- Holds the fixed end of a door stay inside a cabinet, 150 a year.
- Datum: front left corner at the floor; x right, y back, mm.
- It stands on a steel floor beam whose flat top is at z = 35 and runs from y = 34 to 86.
- The stay slides and turns on a shoulder screw at (170, 60). The shoulder, 5 mm in diameter, seats at z = 74. Below it an M4 thread takes a lock nut, 7 mm across flats, which is fitted from underneath after the bracket is in place.
- The stay's middle plane lies at z = 75.5.
- When someone leans on the open door, the stay pulls with 398 N, level, at 45 degrees toward the front right.
- Dry clean-room air.

The seat must stand 39 mm above the beam and take a pull of 398 N at 45 degrees. I bend an upside-down U from 2 mm DC01, laser-cut, then welded and powder coated with the body.

Two legs matter. The sideways part of the pull is 398 x cos 45° = 281 N. On a single leg 50 mm wide, it would bend the foot with 281 x 40.5 / (50 x 2² / 6) = 341 N/mm², and the sheet would yield. Two legs joined by the top hold each other upright. The forward part of the pull runs along the legs' 50 mm width, where they are stiff.

The bracket is 50 mm wide and 50 mm deep, so its legs stand wholly on the 52 mm flat of the beam.

The U is open at front and rear, so the lock nut and a spanner reach the screw. The 4.2 mm hole passes the M4 thread but not the 5 mm shoulder, which seats on the top.

The model, in CadQuery:

```python
"""Stay bracket. Its origin is the middle of the seat, at (170, 60, 74) from the cabinet's datum; the axes run the same way."""

import cadquery as cq

T, R = 2, 2  # thickness and inner bend radius
FLOOR_GAP = 15
RIM = 20
CHANNEL_H = RIM - T
DECK_Z = FLOOR_GAP + T + CHANNEL_H
LUG_HOLE = 4.2
STAY_Z = 74
STAY_BRACKET = 50

foot = DECK_Z - STAY_Z

inside = (
    cq.Workplane("XY", origin=(0, 0, foot))
    .box(STAY_BRACKET - 2 * T, STAY_BRACKET, -foot - T, centered=(True, True, False))
    .edges("|Y and >Z")
    .fillet(R)
)

result = (
    cq.Workplane("XY", origin=(0, 0, foot))
    .box(STAY_BRACKET, STAY_BRACKET, -foot, centered=(True, True, False))
    .edges("|Y and >Z")
    .fillet(R + T)
    .cut(inside)
    .faces(">Z")
    .workplane(origin=(0, 0, 0))
    .hole(LUG_HOLE)
)
```
